Shaft for an optical encoder, driven through a light coupling at 3,000 r/min, −15 to 80 °C, 3,000 a year. All positions are along the axis from the front face of the rear bearing, plus toward the motor.

- Rear bearing: bore 8, from −6 to 0, inner ring 11.5 mm across.
- Front bearing: bore 8, from 5 to 10, inner ring 10.6 mm across. A spring pushes it rearward with 9 N.
- Coupling hub: bore 6, from 14.8 to 19.4, with two M3 set screws at 17.1, 90° apart.
- Disc carrier: bore 8.03 from −6.3 to −12.7, then a floor with a 6.2 mm hole to −14.2.
- Shim between the rear bearing and the carrier: from −6 to −6.3 as drawn. It is picked from 0.1 to 0.5 mm thick, and the carrier and nut move with it.
- An ISO 7040 M6 locknut clamps the carrier and rear bearing together with up to 1 kN.
- A closed wall stands at −24.3.

Neither bearing may creep on the shaft, and the disc must run true.

One 10 mm collar, 5 mm long, spaces the bearings: the nut clamps the rear ring against one side, and the front ring is pressed home against the other, as the spring's 9 N cannot slide a tight ring. At 10 mm it stays inside both inner rings' faces.

Both journals are ground in one holding, so they share an axis. Their size is 8 k5, tight in the rings, which stops creep.

The rear journal ends at −12.2, 0.5 mm short of the carrier's floor, or 0.3 mm with the thinnest shim, so the nut's force goes through the carrier and the shim to the bearing and not into the shaft's shoulder. A 4.6 mm undercut lets the M6 thread run out. It is the weakest section: 1,000 N / 16.6 mm² = 60 MPa. The tail ends at −23.2, which gives the nut 9 mm and leaves 1.1 mm to the wall. The nut is up to 8 mm high, and the tail's 0.6 mm chamfer leaves 8.4 mm of full thread, or 8.2 mm with the thickest shim, so with every shim the thread passes right through the nylon ring that locks it. A tail 1 mm shorter would leave 7.4 mm, or 7.2 mm with the thickest shim, and the ring might not lock.

At the front, the 6 mm end has a flat 0.5 mm deep for one set screw; the other bears on the round. Stainless 303 turns well and needs no plating on the ground fits.

CAD program (OpenSCAD, mm):

```openscad
// Encoder shaft.
//
// z runs toward the motor. The rear bearing's front face, from which the brief measures, lies at z = -3.2.

$fn = 96;

LEAD = 0.3;
BODY_FLANGE = 9;
BODY_NOSE_LENGTH = 11;
BODY_LIP = 1.2;
// rear 698 and front 688: bore, outside, width, inner ring
FIXED_BEARING = [8, 19, 6, 11.5];
LOOSE_BEARING = [8, 16, 5, 10.6];
NIP = 0.2;  // the rear bearing stands this far out of the rear face of the body that holds it
FIXED_Z = -BODY_FLANGE - NIP;
COLLAR_Z = FIXED_Z + FIXED_BEARING[2];
WAVE_HEIGHT = 3;
WAVE_Z = BODY_NOSE_LENGTH - BODY_LIP - WAVE_HEIGHT;
LOOSE_Z = WAVE_Z - LOOSE_BEARING[2];
JOURNAL = FIXED_BEARING[0] + 0.007;  // tight in both inner rings: h5 from this size is 8 k5
SHAFT_COLLAR = 10;
SHAFT_END = 6;
SHAFT_FLAT = 0.5;
SHAFT_FLAT_Z = 12.1;
SHAFT_TAIL = -BODY_FLANGE - 17.4;
HUB_Z = 11.6;
HUB_LENGTH = 4.6;
DISC_Z = -BODY_FLANGE - 7;
BOSS_END = DISC_Z - 1.4;
BOSS_FLOOR = 1.5;

// Radius and z, from the tip of the front end to the tip of the rear end.
module shaft_profile() {
    journal = JOURNAL / 2;
    end = SHAFT_END / 2;
    collar = SHAFT_COLLAR / 2;
    tip = HUB_Z + HUB_LENGTH;
    step = BOSS_END + BOSS_FLOOR + 0.5;

    polygon([
        // front end
        [0, tip],
        [end - 0.01 - LEAD, tip],
        [end - 0.01, tip - LEAD],
        [end - 0.01, HUB_Z],
        [journal - LEAD, HUB_Z],
        [journal, HUB_Z - LEAD],
        [journal, LOOSE_Z],
        [collar, LOOSE_Z],
        // rear end
        [collar, COLLAR_Z],
        [journal, COLLAR_Z],
        [journal, step + LEAD],
        [journal - LEAD, step],
        [end - 0.7, step],
        [end - 0.7, step - 1.8],
        [end, step - 1.8],
        [end, SHAFT_TAIL + 0.6],
        [end - 0.6, SHAFT_TAIL],
        [0, SHAFT_TAIL]
    ]);
}

module shaft() {
    difference() {
        rotate_extrude() shaft_profile();
        // flat for the hub's set screw
        translate([-SHAFT_END / 2, SHAFT_END / 2 - SHAFT_FLAT, SHAFT_FLAT_Z])
            cube([SHAFT_END, 1, HUB_LENGTH]);
    }
}

shaft();
```
